In a robot's wrist, the tilting head is driven and located by a reducer on one side. This part supports it on the other side, and cables pass through its middle.

Distances are from the wrist's middle plane:
- Support bearing in the head: 90 x 115 x 13 mm, from 73 to 86 mm.
- Fixed cheek: a flat seat at 111 mm in a recess 142 mm across and 14 mm deep; a 98 mm bore through to 91 mm; six M8 threads on a 120 mm circle.
- Loose cable turns need a free way 61 mm across.
- Radial load up to about 5 kN. The reducer takes all end thrust, so this side must not clamp the head.
- It is fitted from outside, after the head.

Forty a year.

The reducer already fixes the head's position, so a second rigid location would fight it. This side therefore floats.

The part is a hollow flanged spigot, turned from 42CrMo4. Its 89.98 mm journal slides into the bearing and spans its full width, from 73 to 87.5 mm. The shoulder behind it stays 1.5 mm off the bearing, so the head can't be clamped endways. Through the cheek the body is 97.5 mm in a 98 mm bore. With the screws loose, the trunnion centres itself in the bearing, and then they are tightened. Six 9 mm holes in the 140 x 10 mm flange leave the M8 screws that play.

The bore is 64 mm, which clears the cables. That leaves a 13 mm wall at the journal. With 5 kN acting 31.5 mm from the flange, bending in the 97.5 mm body stays near 2.1 MPa, so cables and bearing set the sizes, not strength.

The part in build123d (millimetres):

```python
"""Wrist trunnion. Z = 0 is the flange's seat, 111 mm from the wrist's middle plane; +Z points outward, away from the head."""

import math
from collections import namedtuple
from build123d import *

TRUNNION5_SEAT = 111
TILT_SIDE = 86
CLEAR = {3: 3.4, 4: 4.5, 5: 5.5, 6: 6.6, 8: 9, 10: 11, 12: 13.5, 16: 17.5, 20: 22, 24: 26}
SNUG = 0.02
WAYS = {"+x": (1, 0, 0), "-x": (-1, 0, 0), "+y": (0, 1, 0), "-y": (0, -1, 0), "+z": (0, 0, 1), "-z": (0, 0, -1)}
CUT = Mode.SUBTRACT


def point(axis, level, spot):
    """A point at that level of the axis; spot gives its other two coordinates, in the order x, y, z."""
    rest = list(spot[:2])
    rest.insert("xyz".index(axis[-1]), level)
    return Vector(*rest)


def at(origin, z="+z", x=None):
    """A place whose Z and X axes point the named ways."""
    return Location(Plane(origin, x_dir=WAYS[x or ("+y" if z[1] == "x" else "+x")], z_dir=WAYS[z]))


def on(way, level, spots=((0, 0),)):
    """Places on a face that looks that way."""
    return [at(point(way, level, spot), way) for spot in spots]


def polar(r, degrees, centre=(0, 0)):
    return centre[0] + r * math.cos(math.radians(degrees)), centre[1] + r * math.sin(math.radians(degrees))


def bolt_circle(d, n, centre=(0, 0), first=None):
    return [polar(d / 2, (180 / n if first is None else first) + 360 * k / n, centre) for k in range(n)]


def hull(axis, level, circles, grow=0):
    """The outline of a band laid round circles (u, v, r), which are given anticlockwise."""
    if len(circles) == 1:
        return Wire.make_circle(circles[0][2] + grow, Plane(at(point(axis, level, circles[0]), "+" + axis[-1])))
    pairs = list(zip(circles, circles[1:] + circles[:1]))
    leave = [math.degrees(math.atan2(b[1] - a[1], b[0] - a[0]) - math.acos((a[2] - b[2]) / math.dist(a[:2], b[:2]))) for a, b in pairs]
    rim = lambda c, angle: point(axis, level, polar(c[2] + grow, angle, c))
    edges = []
    for k, (a, b) in enumerate(pairs):
        middle = leave[k - 1] + (leave[k] - leave[k - 1]) % 360 / 2
        edges += [Edge.make_three_point_arc(rim(a, leave[k - 1]), rim(a, middle), rim(a, leave[k])), Edge.make_line(rim(a, leave[k]), rim(b, leave[k]))]
    return Wire(edges)


Feature = namedtuple("Feature", "kind places d depth above more", defaults=(0, None))


def drilled(places, d, depth, above=0):
    return Feature("drill", places, d, depth, above)


def machine(features):
    """Cuts the features out of the part that is being built."""
    for f in features:
        if f.kind == "rebate":
            with Locations(*f.places):
                Box(f.more, f.d, f.above, align=(Align.CENTER, Align.MIN, Align.MIN), mode=CUT)
            continue
        if f.kind == "slot":
            with BuildSketch(*f.places) as slots:
                SlotCenterToCenter(f.more, f.d)
            extrude(slots.sketch, -f.depth, mode=CUT)
            continue
        if f.kind == "face":
            way, level, circles = f.more
            add(Solid.extrude(Face(hull(way, level, circles)), Vector(WAYS[way]) * f.above), mode=CUT)
            continue
        tip = 0 if f.kind in ("bore", "spot") else 0.3 * f.d
        half = Wire.make_polygon([(0, 0, f.above), (f.d / 2, 0, f.above), (f.d / 2, 0, -f.depth), (0, 0, -f.depth - tip)])
        with Locations(*f.places):
            add(Solid.revolve(Face(half), 360, Axis.Z), mode=CUT)


def stepped(outside, inside=(), start=0, edge=0.8):
    """The outer and inner line (r, z) of a turned piece, from steps (diameter, up to z), with a lead-in at each outer corner."""
    def line(steps, out):
        spots, z = [], start
        for k, (d, to) in enumerate(steps):
            r = d / 2
            proud = lambda other: not 0 <= other < len(steps) or out * (d - steps[other][0]) > 3 * edge
            spots += [(r - out * edge, z), (r, z + edge)] if edge and proud(k - 1) else [(r, z)]
            spots += [(r, to - edge), (r - out * edge, to)] if edge and proud(k + 1) else [(r, to)]
            z = to
        return spots
    return line(outside, 1), line(inside, -1)


END_FLOAT = 1.5
TRUNNION5_BOLTS = bolt_circle(120, 6)
WRIST_TRUNNION = stepped([(90 - SNUG, TILT_SIDE + END_FLOAT - TRUNNION5_SEAT), (97.5, 0), (140, 10)], [(64, 10)], start=TILT_SIDE - 13 - TRUNNION5_SEAT)
WRIST_TRUNNION_CUTS = [drilled(on("+z", 10, TRUNNION5_BOLTS), CLEAR[8], 10)]
profile = WRIST_TRUNNION
features = WRIST_TRUNNION_CUTS

outer, inner = profile
with BuildPart() as piece:
    with BuildSketch(Plane.XZ):
        Polygon(*outer, *(inner[::-1] or [(0, outer[-1][1]), (0, outer[0][1])]), align=None)
    revolve(axis=Axis.Z)
    machine(features)

result = piece.part
```
